Your part holds the lower end of a vertical lift: a ball screw and two guide shafts. Datum is the screw's axis at the part's top face.

- Screw: runs in two bearings, 10 x 22 x 6, stacked with the upper one level with the top face. They take 150 N of thrust either way. A 40 mm square cap, with 3.4 mm holes at (±14, ±14), lies on top. A spacer of 13.5 mm diameter, a lock nut and a pulley follow below.
- Guide shafts: 16 h6 at 70 mm to one side, 12 h6 at 70 mm to the other, each with up to 62 N sideways. They must come out for replacement.
- Wall: its flat face is 32.5 mm in front, with countersunk M4 holes 7.5 mm below the datum, at ±25 and ±75 across.

Room: 93 mm to the 16 mm shaft's side, where an energy chain hangs, 95 to the other, where leads run up, 32 behind, 20 down, but only 17 at the lock nut. Dry clean room. 40 a year.

Three bores must be parallel and exactly spaced, or the carriage binds. So the part is milled from a block of aluminium 6061-T6, with all three seats bored from the top in one set-up.

The bearing seat is 21.98 mm, a press fit, and 12 mm deep for both bearings. Under it a 3 mm lip with an 18 mm hole supports the outer rings only; the cap, on four M3 threads, holds them from above.

The shafts slip into seats 12 mm deep, each locked by an M4 set screw from the rear. A 6.6 mm hole under each lets a drift knock the shaft out.

At 15 mm thick, the front edge takes four M4 threads at mid-height. The thrust pries on them with 150 x 32.5 / 7.5 / 4 = 163 N each, which is little for M4. The plate is 176 mm wide and ends 25 mm behind the screw.

The model, in build123d:

```python
"""Lower plate. The origin is on the screw's axis at the underside, so the brief's datum is at z = 15; x runs to the rear."""

from build123d import *

PITCH = {2: 0.4, 3: 0.5, 4: 0.7, 5: 0.8, 6: 1, 8: 1}  # M8 x 1 is a fine thread
CLEARANCE = {2: 2.4, 3: 3.4, 4: 4.5, 5: 5.5, 6: 6.6}
LEAD_IN = 0.5
FIT = 0.02  # the bearings' seat is finished this much under to press, the shafts' seats this much over to slip
PLATE = 8  # thickness of the wall that this part is screwed to
COVER = 1.5
FACE_X = 155
BULKHEAD_X = FACE_X + COVER
RIB_X = BULKHEAD_X + PLATE
SCREW_X = 197
GUIDE_Y, MAIN_D, SECOND_D = 70, 16, 12
GUIDE_PLATE_W, GUIDE_PLATE_REAR, GUIDE_SCREWS_Y = 176, 25, (-75, -25, 25, 75)
LOWER_T = 15
GUIDE_SEAT = 12
BEARING = (10, 13.8, 22, 6)
BEARING_LIP = 18
CAP_SCREWS = [(x, y) for x in (-14, 14) for y in (-14, 14)]
UP = (0, 0, 1)
REAR = (1, 0, 0)
FRONT = (-1, 0, 0)
FAR = (0, 1, 0)


def at(x, y, z, way=UP, x_dir=None):
    """A place whose z axis points the given way."""
    return Plane((x, y, z), x_dir=x_dir or (FAR if abs(way[0]) > 0.9 else REAR), z_dir=way).location


def facing(way, points, z=None):
    """Places for holes whose mouths face this way."""
    return Locations(*[at(*(p if z is None else (*p, z)), way) for p in points])


def span(x0, x1, y0, y1, radius=0, mode=Mode.ADD):
    """A rectangle of the current sketch, given by its sides."""
    with Locations(((x0 + x1) / 2, (y0 + y1) / 2)):
        if radius:
            RectangleRounded(abs(x1 - x0), abs(y1 - y0), radius, mode=mode)
        else:
            Rectangle(abs(x1 - x0), abs(y1 - y0), mode=mode)


def turned(*profile):
    """A body of revolution about z from its (radius, z) corners."""
    with BuildPart() as body:
        with BuildSketch(Plane.XZ):
            Polygon(*profile, align=None)
        revolve(axis=Axis.Z)
    return body.part


def clearance(m):
    Hole(CLEARANCE[m] / 2)


def tapped(m, depth=None, spare=3):
    """A thread at its major diameter: through, or blind and drilled spare pitches deeper."""
    if depth is None:
        Hole(m / 2)
    else:
        core, drilled = (m - PITCH[m]) / 2, depth + spare * PITCH[m]
        add(turned((0, 0), (m / 2, 0), (m / 2, -depth), (core, -depth), (core, -drilled), (0, -drilled - 0.6 * core)), mode=Mode.SUBTRACT)


def set_screw_hole(outside):
    """M4 from the current place, on the plate's rear edge, in to the shaft's axis."""
    Cylinder(2, outside, align=(Align.CENTER, Align.CENTER, Align.MAX), mode=Mode.SUBTRACT)


def seat(d, depth=None):
    """A fitted bore with its lead-in."""
    CounterSinkHole(d / 2, d / 2 + LEAD_IN, depth, counter_sink_angle=90)


def guide_plate(thickness):
    """The plate's blank, with the threads for the screws that hold it to the wall."""
    with BuildPart() as plate:
        with BuildSketch() as outline:
            span(RIB_X - SCREW_X, GUIDE_PLATE_REAR, -GUIDE_PLATE_W / 2, GUIDE_PLATE_W / 2)
            fillet(outline.vertices().group_by(Axis.X)[-1], 8)
        extrude(amount=thickness)
        with facing(FRONT, [(RIB_X - SCREW_X, y) for y in GUIDE_SCREWS_Y], thickness / 2):
            tapped(4, 10)
    return plate.part


with BuildPart() as plate:
    add(guide_plate(LOWER_T))
    with Locations((0, 0, LOWER_T)):
        seat(BEARING[2] - FIT, 2 * BEARING[3])
        Hole(BEARING_LIP / 2)
    for y, d in ((GUIDE_Y, MAIN_D), (-GUIDE_Y, SECOND_D)):
        with Locations((0, y, LOWER_T)):
            seat(d + FIT, GUIDE_SEAT)
            clearance(6)  # to knock the shaft out
        with facing(REAR, [(GUIDE_PLATE_REAR, y, LOWER_T - GUIDE_SEAT / 2)]):
            set_screw_hole(GUIDE_PLATE_REAR)
    with Locations(*CAP_SCREWS):
        tapped(3)

result = plate.part
```
